- Four of these hold a dish to a steel pipe: two on a saddle, two behind the mast. That makes 80,000 a year.
- Pipes: 33.7 to 76.1 mm across, galvanised.
- Bolts: each jaw has two M8 carriage bolts, 45 mm either side of the pipe's axis, pulling 6 kN each. Their necks, 8.3 mm square, reach 2 mm into the jaws on the saddle; their nuts press on the rear jaws through 21 mm washers.
- The upper and lower pairs are 64 mm apart.
- The saddle's ears leave 143 mm for the length. The nuts inside them leave only 122 mm from 11 mm above the jaws' seat, and the bolt tips 119 mm from 15 mm above it.
- Wind tries to turn the dish round the pipe with 80 N m.
- On a tall mast the clamp must open from the side, with no nut taken off: a rear jaw has to let go of one bolt and stay on the other.
- Outdoors for ten years.

A vee centres any pipe, so one shape covers the range. The jaw is a channel of 4 mm S355, 126 mm long and 36 mm high, pierced and bent in a progressive die and galvanised. Its two flanges stand on edge to the load, and each has a 90-degree vee.

Teeth 1.5 mm high sit where pipes of 30, 40 and 50 mm touch. Larger pipes bear on the vee's outer corners. Four bolts at 6 kN put 68 kN on the flanks; at a friction of 0.2 a 33.7 mm pipe holds 68 kN x 0.2 x 16.85 mm = 229 N m against 80.

The web has two 9 mm slots. One is closed; the other opens at the jaw's end. Slid 22 mm along, the jaw leaves one bolt and swings about the other.

That lets in standing pipes up to 76.1 mm, because the jaw is drawn for bolts 50 mm either side of the axis, not the brief's 45. Turned right out, the jaw's end stands 10.5 mm inside its bolt, and the washer on the free bolt 10.5 mm inside that one: 100 - 10.5 - 10.5 = 79 mm, 2.9 mm to spare. Bolts at 45 mm would leave 69 mm between the washers alone, 7 mm too little whatever the jaw's shape. The saddle's designer is asked to move its four square holes out to 50 mm. That must be settled before the jaw is made, for it can't sit central on bolts at 45 mm: its open slot ends 43.5 mm from the middle, and such a bolt reaches in to 45 - 4 = 41 mm.

The jaw's ends are only 9.5 mm high, and pass under the nuts inside the ears. The tips of the ears' bolts come within 59.5 - 54 = 5.5 mm of the clamp bolts, too little to bring a nut on over a tip. So each of those nuts is held against its ear before its bolt comes through, which is asked of the saddle's designer too.

Facing vees stay apart even on the smallest pipe, so the bolts always pull on the mast.

The part in CadQuery (millimetres):

```python
"""Jaw."""

from math import cos, radians, sin
import cadquery as cq

JAW_T = 4  # steel strip, bent to an inner radius of its thickness
JAW_L = 126
JAW_H = 36
JAW_END = 9.5  # low, to pass under the nuts inside the saddle's ears
CLAMP_X = 50  # lets a standing mast of 76.1 in between the washers
SQUARE = 9
JAW_PILOT_D = 5
JAW_SLIDE, NECK_ROOM = 20, 2  # a rear jaw slides off one bolt and swings about the other, to let a standing mast in
VEE_ROOT, VEE_R, VEE_SLOPE, TEETH, TOOTH_H, TOOTH_LAND = 16, 8, 45, (15, 20, 25), 1.5, 1  # teeth where masts of 30, 40 and 50 touch


def both_sides(half):
    """Corners on the right, followed by their mirror images."""
    return [*half, *[(-x, *rest) for x, *rest in reversed(half) if x]]


def jaw_flange():
    """A vee whose teeth bear on the mast; its root is bent most, and is left smooth."""
    c, s = cos(radians(VEE_SLOPE)), sin(radians(VEE_SLOPE))
    steps = [step for a, b in zip(TEETH, TEETH[1:]) for step in ((a + TOOTH_LAND / 2, 0), ((a + b) / 2, TOOTH_H), (b - TOOTH_LAND / 2, 0))]
    vee = [(along * c + down * s, VEE_ROOT + along * s - down * c) for along, down in (*steps, (TEETH[-1] + TOOTH_LAND / 2, 0))]
    corners = both_sides([(0, VEE_ROOT, VEE_R), *vee, (vee[-1][0] + 8, vee[-1][1], 8), (JAW_L / 2, JAW_END, 2), (JAW_L / 2, 0)])

    body = cq.Workplane("XZ").polyline([corner[:2] for corner in corners]).close().extrude(JAW_H / 2, both=True)
    for x, z, radius in (corner for corner in corners if len(corner) == 3):
        body = body.edges(cq.selectors.NearestToPointSelector((x, 0, z))).fillet(radius)
    return body


# The strip is bent to a U: rounded outside, hollow inside
inside = (
    cq.Workplane("XY", origin=(0, 0, JAW_T))
    .box(JAW_L, JAW_H - 2 * JAW_T, JAW_H, centered=(True, True, False))
    .faces("<Z").edges("|X").fillet(JAW_T)
)
jaw = jaw_flange().faces("<Z").edges("|X").fillet(2 * JAW_T).cut(inside)

# One bolt runs in a closed slot, the other in one that opens at the jaw's end
slots = (
    cq.Workplane("XY")
    .pushPoints([(JAW_SLIDE / 2 - CLAMP_X, 0), (JAW_SLIDE / 2 + CLAMP_X, 0)])
    .slot2D(JAW_SLIDE + 2 * NECK_ROOM + SQUARE, SQUARE)
    .extrude(JAW_T)
)
pilot = cq.Workplane("XY").circle(JAW_PILOT_D / 2).extrude(JAW_T)

result = jaw.cut(slots).cut(pilot)
```
